- Job: carries the four batteries of a barn robot above its drive motors.
- Batteries: each 260 × 168 mm in plan and 20 kg, two by two with 1.5 mm between them. They stand directly on the shelf.
- Datum: middle of the battery well, at the top of two ledges. The well is 531.2 mm (x) by 346.4 mm (y).
- Ledges: 25.4 mm wide, along the front and rear walls, with M6 threads at x ±200, y ±160.5.
- Below: gearboxes reach to 5 mm under the datum, between y 1 and y 113, so nothing may hang down.
- Above: 10 mm of height is free for the shelf.
- The shelf must lift out for work on the motors.
- Damp air, hay dust and some wash water from below.
- 300 a year.

The shelf bridges two ledges and must stay flat on both faces: batteries stand on it, and gearboxes pass 5 mm below.

A plain plate does that. I cut it by laser from 6.35 mm S235 and paint it against damp. Between the ledges it spans 296 mm. The batteries' 785 N bends it with 785 × 0.296 / 8 = 29 N m, or about 8 MPa, and it sags roughly 0.1 mm. No ribs or folded edges are needed.

It measures 515.2 × 343.4 mm, which leaves 8 mm at each side and 1.5 at front and rear, so it drops in. To come out again it needs a grip: it weighs 8.7 kg, and no finger fits into an 8 mm gap. So it has two finger holes of 30 mm, at x ±150, y −60, clear of the gearboxes, with their edges rounded to 1 mm. They lie behind the middle, so the rear edge comes up first and can then be held. At their rims the stress can triple, to some 24 MPa, a tenth of what S235 bears. The corners are rounded to 8 mm.

The four screws lie under the batteries, so their heads must be flush. The 6.6 mm holes are countersunk to 13.44 mm, which still leaves nearly 3 mm of straight hole below the cone.

The model, in CadQuery:

```python
"""Battery shelf, drawn from the middle of its top face, which lies 6.35 above the datum."""

import cadquery as cq

CLEAR = {3: 3.4, 4: 4.5, 5: 5.5, 6: 6.6, 8: 9, 10: 11, 12: 13}  # ISO 273 clearance holes
SUNK_HEAD = {6: 13.44, 8: 17.92}
FRAME_W = 582
FRAME_FRONT = 253
FRAME_REAR = -195
SIDE_T = 25.4
WALL_T = 50.8
WELL_W = FRAME_W - 2 * SIDE_T
FRAME_L = FRAME_FRONT - FRAME_REAR
WELL_L = FRAME_L - 2 * WALL_T
LEDGE_BAR = 25.4
SHELF_T = 6.35
SHELF_SCREW_X = 200
FINGER_HOLE_D = 30
FINGER_EDGE_R = 1
FINGER_HOLES = [(150, -60), (-150, -60)]  # to lift the shelf out by, behind the gearboxes


def grid(pitch, at=(0, 0)):
    return [(at[0] + i * pitch[0] / 2, at[1] + j * pitch[1] / 2) for i in (1, -1) for j in (1, -1)]


SHELF_SCREWS = grid((2 * SHELF_SCREW_X, WELL_L - LEDGE_BAR))

shelf = (
    cq.Workplane("XY")
    .rect(WELL_W - 16, WELL_L - 3)
    .extrude(-SHELF_T)
    .edges("|Z")
    .fillet(8)
    .pushPoints(SHELF_SCREWS)
    .cskHole(CLEAR[6], SUNK_HEAD[6], 90)
    .pushPoints(FINGER_HOLES)
    .hole(FINGER_HOLE_D)
    .edges("%CIRCLE")
    .filter(lambda e: abs(e.radius() - FINGER_HOLE_D / 2) < 1e-6)
    .fillet(FINGER_EDGE_R)
)

result = shelf
```
